In a small vibratory bowl, metal strips of 12 x 4 x 1 mm climb a track along the inside of an upright wall and leave through a gap in it. Design the wall.

Datum: bowl axis, z = 0 on the flat shelf that the wall stands on and is welded to. Strips run counter-clockwise.

- The bowl's floor fits inside it with a radius of 99.95. The track is welded to its inner face.
- The outlet is a straight bar along +y. It starts at y = 0 and lies between x = 89.5 and 104.5, its underside at z = 18. It is put in from above, and welded to the wall and the rim. Its sides rise 2.2 mm beside the strips.
- The strips run highest 50° before the outlet, at z = 28, and reach it at z = 26. They must not jump out at either place.
- An outer rim stands at radius 130.
- Shaken at 100 Hz with about 3 g up and down and 14 g round the axis, so weight counts.
- Twelve a year.

A ring rolled from a 2 mm stainless strip is light and welds directly to the shelf, floor and track. Its outside radius is 102, so the inside is 100 and the bowl's floor drops in with 0.05 mm to spare for the weld.

The strips climb toward the outlet, so the wall does too. Its top edge slopes by 3°, from about 61 mm on the far side to 71 mm at the outlet. That keeps some 41 mm of wall above the strips where they run highest and 45 mm just before the outlet, and saves metal where they run low.

The gap for the outlet starts on the x axis and spans 30°. The outlet's inner side leaves the ring at acos(88.5 / 102) = 29.8°, counting 1 mm of clearance. The sill lies at z = 18, level with the outlet's underside, and the gap is open above so that the outlet can be lowered in. There the outlet's own sides keep the strips in: they rise 2.2 mm, and at 3 g and 100 Hz a strip hops 0.2 mm at most. Below the sill the ring stays whole, so it keeps its shape and no strip escapes at floor level.

The outline is laser cut flat before rolling. The wall is lined with the rest of the bowl.

CAD program (CadQuery, mm):

```python
"""Contact wall. Here z = 0 is the top face of the bowl's drive, 17 below the shelf."""

import math
import cadquery as cq

STANDS = {"contact": {"h": 815}}
TABLE_Z = 825
DIAL_Z = 1005
NEST = (44, 56, 30)
NEST_Z = DIAL_Z + NEST[2]
NEST_TOP = NEST_Z - TABLE_Z
HIGH_FLOOR = NEST_TOP + 35
SMALL = {"shoulder": 50, "plate_t": 12, "span": 140}
REGISTER_H = 12
BOWLS = {"contact": {"drive": SMALL, "shelf": 1046, "wall": 102, "wall_top": 1112, "tilt": 3, "exit": 98}}
BOWL_T = 2
OUTLET_Z = -6
OUTLETS = {"contact": {"inner": 5.5}}
OUTLET_WALL = 3


def deck(d):
    """Height of a drive's top face above its stand."""
    return d["shoulder"] + REGISTER_H + d["span"] + d["plate_t"]


def levels(key):
    """Heights of a bowl's shelf and of its feed's floor above its drive."""
    base = STANDS[key]["h"] + deck(BOWLS[key]["drive"])
    return BOWLS[key]["shelf"] - base, TABLE_Z + HIGH_FLOOR - base


b = BOWLS["contact"]
r = b["wall"]
shelf_z, floor = levels("contact")
top = b["wall_top"] - b["shelf"] + shelf_z
inside = OUTLETS["contact"]["inner"] + OUTLET_WALL
last = math.ceil(math.degrees(math.acos((b["exit"] - inside - 1) / r)))
low, high = floor + OUTLET_Z, top + 40

# The wall's top edge is tilted
reach = 2 * r
rise = reach * math.tan(math.radians(b["tilt"]))
below_top = (
    cq.Workplane("XZ")
    .polyline([(-reach, shelf_z - 1), (reach, shelf_z - 1), (reach, top + rise), (-reach, top - rise)])
    .close()
    .extrude(reach, both=True)
)

# The outlet passes through the gate
gate = (
    cq.Workplane("XZ")
    .polyline([(r - 2 * BOWL_T, low), (r + BOWL_T, low), (r + BOWL_T, high), (r - 2 * BOWL_T, high)])
    .close()
    .revolve(last, (0, 0, 0), (0, 1, 0))
)

result = (
    cq.Workplane("XY", origin=(0, 0, shelf_z))
    .circle(r)
    .circle(r - BOWL_T)
    .extrude(top + 30 - shelf_z)
    .intersect(below_top)
    .cut(gate)
)
```
